- Carries heat from a 1000 W tube into the floor of a soup pan, evenly enough not to burn soup.
- Datum: centre of the pan's underside, z up. The stainless underside is flat to radius 40.8, rises 3 mm by radius 48.4, then runs flat to radius 63.7.
- Heating tube: brazed underneath, centreline radius 34, flat foot 7.6 wide, 300° arc.
- Four M3 studs on the pan, with collars 4.5 across and 1 high, at (±12, 15), (0, -1) and (0, -20). They hold a thermostat, a thermal fuse and an earth terminal against this part.
- A clamp ring lies at z=-1 from radius 52 outward, and touches the pan from radius 60.9.
- The thermostat opens at 140 °C; the fuse at 230 °C.
- 150,000 a year.

The tube's foot covers only about 13.5 cm², so on the bare pan it would push 74 W/cm² into the soup. A disc of radius 55 has 95 cm² and brings the mean to 10.5 W/cm².

I choose copper, 1.5 mm thick, because it conducts far better than stainless and brazes to both pan and tube. It is blanked, pierced and then dished to the pan's own form, so that the braze gap stays even across the step.

The outer edge clears the clamp ring's contact with the pan by 5.9 mm. The four holes are 5.2 mm, which clears the stud collars by 0.35 mm all round. The collars are lower than the disc is thick, so the nuts pull thermostat and fuse against copper and not against the collars.

CAD program (OpenSCAD, mm):

```openscad
// Spreader. Its top, which lies against the pan, begins at z = 0.

$fn = 96;

PAN_T = 0.8;
DISH_R = 42.5;
DISH_RUN = 4;
DISH_DEPTH = 3;
DISH_BEND = 5;
SPREADER_R = 55;  // it follows the dish, under four fifths of the floor
SPREADER_T = 1.5;
STUD_HOLE = 5.2;
THERMOSTAT_Y = 15;  // the thermostat lies nearer the tube than the fuse
THERMOSTAT_PITCH = 24;
FUSE_STUD = [0, -1];
EARTH_STUD = [0, -20];
THERMOSTAT_STUDS = [for (side = [-1, 1]) [side * THERMOSTAT_PITCH / 2, THERMOSTAT_Y]];
STUDS = concat(THERMOSTAT_STUDS, [FUSE_STUD, EARTH_STUD]);

DISH_ANGLE = atan(DISH_DEPTH / DISH_RUN);
BEND_STEPS = 16;
eps = 0.1;

function arc(centre, r, start, end) =
    [for (i = [0 : BEND_STEPS])
        let (a = start + (end - start) * i / BEND_STEPS)
        centre + r * [cos(a), sin(a)]];

function reverse(points) = [for (i = [len(points) - 1 : -1 : 0]) points[i]];

// The pan's underside (0) or the spreader's underside, from the axis to the rim.
function pan_skin(up, rim) =
    let (
        shift = (PAN_T - up) / 3,
        r_foot = DISH_BEND + PAN_T - up,
        r_brow = DISH_BEND + up,
        setback = tan(DISH_ANGLE / 2)
    )
    concat(
        [[0, up]],
        arc([DISH_R + shift - r_foot * setback, up + r_foot],
            r_foot, -90, -90 + DISH_ANGLE),
        arc([DISH_R + DISH_RUN + shift + r_brow * setback, DISH_DEPTH + up - r_brow],
            r_brow, 90 + DISH_ANGLE, 90),
        [[rim, DISH_DEPTH + up]]
    );

module spreader() {
    difference() {
        rotate_extrude($fn = 360)
            polygon(concat(pan_skin(-SPREADER_T, SPREADER_R), reverse(pan_skin(0, SPREADER_R))));
        for (stud = STUDS)
            translate([stud[0], stud[1], -SPREADER_T - eps])
                cylinder(d = STUD_HOLE, h = SPREADER_T + 2 * eps);
    }
}

spreader();
```
